Each wishbone of a six-wheel toy car swings on a pin through a plastic lug on the gearbox. The lug is about 14 mm long with a 2.48 mm hole, and the wishbone's two eyes, each 6 mm long with a 2.7 mm hole, stand outside it, so the stack measures 26 mm over the eyes. The wishbone swings 18 degrees and must not wander along the pin, and a rough landing puts up to 45 N across it. The pin goes in from one end only, through a 5 mm access hole in the hull, and must stay put on damp grass; 360,000 are needed a year.

At 360,000 a year, a cold-headed steel pin is the cheap answer: one wire blank, upset at one end, with no chips. Zinc plating protects it from damp.

The shank is 2.5 mm, which leaves 0.2 mm of play in the eyes. A straight knurl in the middle stands proud of the shank and grips the lug, so the pin stays still and the wishbone turns on smooth steel.

Its length of 26 mm brings the tip flush with the far eye. The 4.2 mm head covers the near eye's hole and still passes the access hole. A 0.6 mm lead at the tip finds the holes when it is pressed in blind.

Even if one eye took the whole 45 N, some 3.2 mm from the lug, 144 N·mm on a 1.53 mm³ section would be 94 MPa, far below the steel's yield.

The model, in build123d:

```python
"""Inner pin."""

from build123d import *

PIN_D, PIN_HEAD_D, PIN_HEAD_H = 2.5, 4.2, 1.2
INNER_PIN_L = 26


def pin_profile(length):
    """A cold-headed pin; the head bears on z = 0 and the shank points to -z."""
    # A straight knurl stands proud of the shank where it is pressed in, and is drawn plain
    r, head = PIN_D / 2, PIN_HEAD_D / 2
    return [(0, -length), (r - 0.35, -length), (r, -length + 0.6), (r, 0), (head, 0), (head, PIN_HEAD_H - 0.3), (head - 0.3, PIN_HEAD_H), (0, PIN_HEAD_H)]


length = INNER_PIN_L

with BuildPart() as pin:
    with BuildSketch(Plane.XZ):
        Polygon(*pin_profile(length), align=None)
    revolve(axis=Axis.Z)

result = pin.part
```
